A plastic pipe joint is tightened by a nut, and the fitter needs a click when the nut has gone far enough. This part makes the click. Heights are from the flange face it sits on.

- The flange is 42.5 mm across. Above it is a groove 30 in diameter and 1.95 wide, then a thread 33.5 over its crests, which the part must pass and then stay behind.
- Two opposite keys on the flange, 3 wide, 38 across and about 1.65 high, are there to stop it turning.
- The nut has 18 round teeth, 2.4 in diameter, on a 43.5 circle. It turns clockwise to tighten and advances 2 a turn.
- The tooth tips are at 2.6 when the joint is right. They may go down to 1.8 for retightening, and must then be stopped.
- The drag must be small beside the 3.4 N m tightening torque.
- Acid fumes, up to 120 °C.
- 20,000 a year.

The part has to be spring, signal and stop in one, without metal. I make it a closed hoop, 42.5 mm outside, 37 inside and 1.8 thick, moulded in ETFE, which is tough and stands the fumes and heat.

Two opposite lobes rise to 2.7, so the teeth meet them 0.1 mm before the right point. Each pair of teeth presses them in by about 0.8 and the hoop goes oval. The 45° ramp faces the tightening tooth. The 60° side behind it gives a sharp drop and resists backing off lightly.

Tabs under the lobes stand out 0.85 beyond the hoop and reach in to 32.3 across, so they catch 0.6 behind the thread on each side. Pressed in, they still clear the groove floor by about 0.3. At right angles, flats 34.7 apart leave the hoop room to go oval as it is pushed over the thread. Keyways 3.3 wide in these flats slide on the keys.

At 1.8 the teeth stand on the hoop's face.

The model, in OpenSCAD:

```openscad
// Click ring. A closed hoop that is itself the spring: two opposite teeth press its lobes in by 0.8, with 3.5 N each, and it goes oval.

$fn = 192;

TAKE_UP = 0.8;  // the nut's further travel for retightening, until its teeth stand on the click ring
THREAD_D = 33.5;
FLANGE_D = 42.5;
KEY_W = 3;
KEY_SPAN = 38;
CLICK_D = FLANGE_D;
CLICK_T = 1.8;
CLICK_BORE = 37;
CLICK_R = 0.4;
TAB_AT = 45;
TAB_R = 22.1;
TAB_W = 3;
CATCH = 0.6;
KEY_PLAY = 0.15;
LOBE_R = 21.7;
LOBE_RISE = TAKE_UP + 0.1;  // no tooth reaches a lobe until the nut is within 0.1 of the right point
LOBE_DEEP = 2.4;
LOBE_RAMP = 45;
LOBE_DROP = 60;
LOBE_TIP = 0.4;

module round_outer(r) {
    offset(r = r) offset(delta = -r) children();
}

module round_inner(r) {
    offset(r = -r) offset(delta = r) children();
}

module bore() {
    // Two flats with keyways, which slide on the body's keys
    intersection() {
        circle(d = CLICK_BORE);
        square([CLICK_D, THREAD_D + 2 * CATCH], center = true);
    }
    square([KEY_W + 2 * KEY_PLAY, KEY_SPAN + 2 * KEY_PLAY], center = true);
}

module outline() {
    tab_l = TAB_R - THREAD_D / 2 + CATCH;
    round_inner(CLICK_R) round_outer(CLICK_R) {
        difference() {
            circle(d = CLICK_D);
            bore();
        }
        // Tabs under the lobes; their inner ends snap behind the thread
        for (a = [0, 180])
            rotate(a) translate([TAB_R - tab_l, -TAB_W / 2]) square([tab_l, TAB_W]);
    }
}

// Lobes: tightening, a tooth climbs the ramp and drops off the steep side, which then resists backing off
module lobes() {
    for (a = [0, 180])
        rotate(a) translate([LOBE_R - LOBE_DEEP, 0])
            round_outer(LOBE_TIP)
                polygon([
                    [0, -LOBE_DEEP / tan(LOBE_DROP)],
                    [LOBE_DEEP, 0],
                    [0, LOBE_DEEP / tan(LOBE_RAMP)]
                ]);
}

rotate(TAB_AT) union() {
    linear_extrude(CLICK_T) outline();
    linear_extrude(CLICK_T + LOBE_RISE) lobes();
}
```
